- Two pillars carry a gear motor beside a steel side plate; the motor drives a shaft that passes through both.
- Datum: the plate's outer face. The plate is 4 thick, with 6.1 holes; behind it there is room for an M6 nut.
- The motor's fixing plates, 2 and 3 thick with holes for M6, lie on the pillars 58 from the datum. The motor is fitted and removed from outside with M6 x 12 screws.
- From the shaft's axis the pillars stand at 70 and 78.
- Torque: 20 N m in work, 35 N m at stall. The shaft keeps the motor centred.
- Indoors.
- 6,000 a year.

At stall the two pillars share 35 N m at radii of 70 and 78, about 237 N each. Clamped at both ends over 58 mm, each sees 237 x 29 = 6.9 N m. In a hexagon 10 across flats that is 66 MPa.

Hexagon bar saves a milling step, because the flats take the spanner while the nut is tightened. It is free-cutting steel, turned, threaded and blackened.

At the plate end an M6 stud 10.5 long passes 4 of plate and a 5.2 nut with a little over. Its root is relieved to 4.6 over 2 mm, so the thread needn't run up to the shoulder and the hexagon seats flat. That seat carries the bending as long as the nut is tight.

The outer end has an M6 thread 12 deep. The M6 x 12 screw enters it by 7 after the two plates.

CAD program (CadQuery, mm):

```python
"""Motor pillar."""

from math import sqrt
import cadquery as cq

RELIEF_D, RELIEF_LONG, NUT_STUD = 4.6, 2, 10.5  # of the M6 studs
PITCH, RUN_OUT = {3: 0.5, 4: 0.7, 5: 0.8, 6: 1, 8: 1.25, 10: 1.5, 12: 1.75}, 2.5  # pitches of plain hole under a thread
PLATE_X = 31
PLATE_T = 4
PLATE_OUT = PLATE_X + PLATE_T
MOTOR_X = 95
SWITCH_T = 2
LIMIT_X = MOTOR_X - SWITCH_T


def core_size(d):
    """The tap drill of a metric thread."""
    return round(d - PITCH[d] + 0.01, 1)


long = LIMIT_X - PLATE_OUT
stud = NUT_STUD

thread = (
    cq.Workplane("XY", origin=(0, 0, -stud))
    .circle(6 / 2)
    .extrude(stud - RELIEF_LONG)
    .faces("<Z")
    .chamfer(0.6)
)
relief = cq.Workplane("XY", origin=(0, 0, -RELIEF_LONG)).circle(RELIEF_D / 2).extrude(RELIEF_LONG + 1)

post = (
    cq.Workplane("XY")
    .polygon(6, 2 * 10 / sqrt(3))
    .extrude(long)
    .union(relief)
    .union(thread)
    .faces(">Z")
    .workplane(origin=(0, 0, long))
    .cboreHole(core_size(6), 6, 12, depth=12 + RUN_OUT * PITCH[6])
)

result = post
```
